Water standing 1.2 m deep in a garden pool is to hold down the feet of its own wall posts, through a piece that lies on those feet under the sand. Three feet run inward from the wall at 1,143 mm pitch, each with M10 threads 313, 433 and 553 mm from the wall line and a 1.9 mm tie strip on top; the middle foot needs at least 5.2 kN, centred about 313 mm from the wall. Free room begins 30 mm from the wall line, nothing hard may rise more than 35 mm above the feet, bolt heads (6.4 mm high) included, because a vinyl liner lies on the sand above, and 6,000 pieces a year go into wet ground.

The plate has to gather pressure over an area and carry it sideways to the feet. Its width follows from the load: 515 mm × 1,143 mm × 11.8 kPa = 6.9 kN on the middle foot, centred 313 mm from the wall.

A flat sheet would sag between the feet, so I roll-form 1.52 mm galvanised steel into waves 28 mm deep. If the soil gave no support, the moment over the middle foot would be 6.1 N/mm × 1,143² / 8 = 0.99 kN·m, or about 160 MPa at the bolt holes.

Three of the four troughs lie over the threads, with 12 mm holes. The bolt heads sit down in them, well below the crests, and the crests end about 31 mm above the feet. The fourth trough lies by the wall. The plate is 2,346 mm long and runs 30 mm past the outer bolt rows.

The part in CadQuery (millimetres):

```python
"""Pressure plate.

x runs along the wall from the plate's end. y = 0 is the row of threads 313 mm from the wall line,
and y grows away from the wall. z = 0 is the plate's underside, which lies on the tie strips.
"""

import math

import cadquery as cq

SIDE_BAYS = 2
POST_PITCH = 1143
ANCHOR_PITCH = 120
ANCHORS = 3
PRESSURE_HOLE = 12
PRESSURE_L = SIDE_BAYS * POST_PITCH + 60
PRESSURE_T, PRESSURE_R, WAVE_H, WAVE_RUN, TROUGH = 1.52, 3, 28, 25, 35

ANCHOR_ROW = [k * ANCHOR_PITCH for k in range(ANCHORS)]
TROUGHS = [-2 * ANCHOR_PITCH, *ANCHOR_ROW]  # one by the wall, and one over each anchor
EDGE_Y = ANCHOR_ROW[-1] + TROUGH / 2
MITRE = PRESSURE_T / 2 * math.tan(math.atan2(WAVE_H, WAVE_RUN) / 2)


def wave(z0, shift):
    """The sharp bends of one face of the sheet, from edge to edge."""
    return [
        (y + side * (TROUGH / 2 + run + shift), z0 + z)
        for y in TROUGHS
        for side, run, z in ((-1, WAVE_RUN, WAVE_H), (-1, 0, 0), (1, 0, 0), (1, WAVE_RUN, WAVE_H))
    ][2:-2]


lower = [(-EDGE_Y, 0), *wave(0, MITRE), (EDGE_Y, 0)]
upper = [(-EDGE_Y, PRESSURE_T), *wave(PRESSURE_T, -MITRE), (EDGE_Y, PRESSURE_T)]
web_holes = [
    (PRESSURE_L / 2 + (k - SIDE_BAYS / 2) * POST_PITCH, y)
    for k in range(SIDE_BAYS + 1)
    for y in ANCHOR_ROW
]

pressure_plate = (
    cq.Workplane("YZ")
    .polyline(lower + upper[::-1])
    .close()
    .extrude(PRESSURE_L)
    # inside of the bends, then outside
    .edges("|X exc (<Z or >Z or <Y or >Y)")
    .fillet(PRESSURE_R)
    .edges("(|X and (<Z or >Z)) exc (<Y or >Y)")
    .fillet(PRESSURE_R + PRESSURE_T)
)

holes = cq.Workplane("XY").pushPoints(web_holes).circle(PRESSURE_HOLE / 2).extrude(WAVE_H / 2, both=True)

result = pressure_plate.cut(holes)
```
